Each control surface of a drone is moved by a servo through one link, and there are four surfaces, so 6,000 links are needed a year. The servo's arm and the surface's horn lie in one plane, are both 1.6 mm thick and both have their hole 14 mm from their axis. The holes are 48 mm apart, 1.3 mm in the arm and 1.4 mm in the horn. The servo stalls at 0.25 N·m. The elevator's link stands 20° off square to its arms, and they swing up to 25° more, so the lever shrinks to 14 mm × cos 45° = 9.9 mm, and the link must push and pull 25 N without staying bent. A push-on keeper 2 mm long holds it on the far side of each hole. It works outdoors and gets damp.

Wire of 1.2 mm runs freely in both holes with little slack. Bent at both ends, it is link and pivot pins in one piece, and a wire bender makes it without other tools.

The long run lies 3.4 mm to the side of the arms. The bends have a radius of 2.4 mm, so each leg is straight from 1.0 mm beside the arm's middle, just outside its face at 0.8 mm. A run any closer than 3.2 mm would bring the bend into the hole. The legs end 3.6 mm beyond the middle, which leaves room for the keeper.

That offset bends the wire: 25 N × 3.4 mm / 0.17 mm³ = 500 MPa, and about 800 MPa in compression, as it bows. Soft wire would stay bent, but hard-drawn 301 yields only above 1,000 MPa and springs back, and it resists rust. A centred push would buckle it only at about 80 N, but with this offset the wire reaches 1,000 MPa at about 30 N, and that is the limit to count on.

The part in CadQuery (millimetres):

```python
"""Pushrod. Spring wire with a leg at each end; the first leg lies on the x axis."""

import cadquery as cq

ROD_L = 48
ROD_D = 1.2
ROD_BEND = 2.4
ROD_SIDE = 3.4
ROD_TIP = 3.6


def across(x):
    """Sketch plane of y and z, facing +x."""
    return cq.Workplane("YZ", origin=(x, 0, 0))


path = (
    cq.Workplane("XY")
    .moveTo(ROD_TIP, 0)
    .lineTo(-ROD_SIDE + ROD_BEND, 0)
    .tangentArcPoint((-ROD_SIDE, ROD_BEND), relative=False)
    .lineTo(-ROD_SIDE, ROD_L - ROD_BEND)
    .tangentArcPoint((-ROD_SIDE + ROD_BEND, ROD_L), relative=False)
    .lineTo(ROD_TIP, ROD_L)
    .wire()
)
rod = across(ROD_TIP).circle(ROD_D / 2).sweep(path)

result = rod
```
